- Bridges a floor duct in which a chain and cables run, between a turntable pit and a machine's base. People and patient trolleys cross it.
- Datum: the turntable's centre and the finished floor; y toward the machine.
- Two 90 mm wide frame tubes run along y at x = ±400, with their tops 20 mm under the floor and M5 threads at y = 700 and 980.
- The pit ends at y = 645, but its cover plate reaches to y = 735, with its underside 4 mm under the floor. The base plate begins at y = 1,024, with its underside at floor level. It stands on the tubes on 70 mm square blocks, the first of which begin at y = 1,045.
- The chain's top is 51 mm under the floor.
- At least 8 mm must stay free above for floor covering.
- Load: one trolley wheel, 1.5 kN, anywhere. The floor must not feel soft.
- It must lift out to reach the chain.
- 40 a year.

Stiffness sets the thickness. The clear span between the tubes is 710 mm, and a 1.5 kN wheel in the middle bends a 10 mm steel plate by 1.6 mm at 41 MPa, and one at a free edge by about 2.6 mm. At 5 mm thick it would bend eight times as far, about 13 mm in the middle. More than 12 mm would take the room for the floor covering; 10 mm leaves 10 mm, and 6 mm under the pit's cover plate.

The lid is a flat S235 plate, laser-cut to 860 x 390 mm. It reaches from y = 650 to 1,040, so its rear edge tucks 16 mm under the base plate and leaves no gap there. At the sides it rests on the tubes up to x = ±430.

Four countersunk M5 screws keep it from shifting and leave the top flat. The pit's cover plate lies over the front two, so it has to come up before the lid. It's powder-coated, with its edges broken by hand for whoever lifts it. It weighs 26 kg, so that takes two people, front edge first.

CAD program (build123d, mm):

```python
"""Duct lid. x and y count from the turntable's centre, z from the lid's underside, 20 mm under the finished floor."""

from build123d import *

Z = Vector(0, 0, 1)


def both(half):
    return (-half, half)


def grid(us, vs):
    return [(u, v) for u in us for v in vs]


CLEAR = {3: 3.4, 4: 4.5, 5: 5.5, 6: 6.6, 8: 9, 10: 11, 12: 13.5, 16: 17.5, 20: 22}  # ISO 273 medium
EDGE_BREAK = 0.3  # cut edges of sheets too large to tumble are dressed by hand before they are coated
SILL_X = 400
DUCT_Y = (650, 1040)
DUCT_T = 10
DUCT_SCREWS = grid(both(SILL_X), (700, 980))


def across(axis, level):
    plane = Plane.YZ if axis.X else Plane.XZ if axis.Y else Plane.XY
    return plane.offset(-level if axis.Y else level)


def outline(corners):
    """A polygon; a third number rounds that corner."""
    with BuildSketch() as shape:
        Polygon(*[c[:2] for c in corners][:: 1 if sum(a[0] * b[1] - a[1] * b[0] for a, b in zip(corners, [*corners[1:], corners[0]])) > 0 else -1], align=None)
        for u, v, radius in (c for c in corners if len(c) == 3):
            fillet(shape.vertices().sort_by_distance((u, v, 0))[0], radius)
    return shape.sketch


def pad(axis, span, sketch, mode=Mode.ADD):
    extrude(across(axis, min(span)) * sketch, amount=abs(span[1] - span[0]), dir=axis, mode=mode)


def prism(axis, span, corners, mode=Mode.ADD):
    pad(axis, span, outline(corners), mode)


def slab(axis, span, us, vs, radius=0, mode=Mode.ADD):
    corners = [(us[0], vs[0]), (us[1], vs[0]), (us[1], vs[1]), (us[0], vs[1])]
    prism(axis, span, [(*c, radius) for c in corners] if radius else corners, mode)


def countersinks(axis, span, screw, places):
    """Holes for ISO 10642 screws whose heads sink in at the first end of the span."""
    face = across(axis, span[0])
    for place in places:
        with Locations(Plane(face.from_local_coords(place), z_dir=axis * (span[0] - span[1]))):
            CounterSinkHole(CLEAR[screw] / 2, 1.12 * screw, abs(span[1] - span[0]), 90)


def break_edges(edges, size):
    """Size 0 leaves the piece as it comes off the laser."""
    if size:
        chamfer(edges, size)


def cut_edges(face):
    """The outline and the openings of a face, but not its screw holes."""
    return [edge for edge in face.edges() if not edge.is_closed or edge.radius > CLEAR[20]]


def sheet_faces(part, thickness):
    """Both sides of a flat or bent sheet: the faces that are wider than it is thick."""
    return part.faces().filter_by(lambda face: 2 * face.area > thickness * face.outer_wire().length)


def sheet_edges(part, thickness):
    """The cut edges of a sheet; where a bend begins, two of its faces share the edge."""
    edges = [edge for face in sheet_faces(part, thickness) for edge in cut_edges(face)]
    return [edge for edge in edges if edges.count(edge) == 1]


edge = EDGE_BREAK

with BuildPart() as lid:
    slab(Z, (0, DUCT_T), both(SILL_X + 30), DUCT_Y, 4)
    countersinks(Z, (DUCT_T, 0), 5, DUCT_SCREWS)
    break_edges(sheet_edges(lid, DUCT_T), edge)

result = lid.part
```
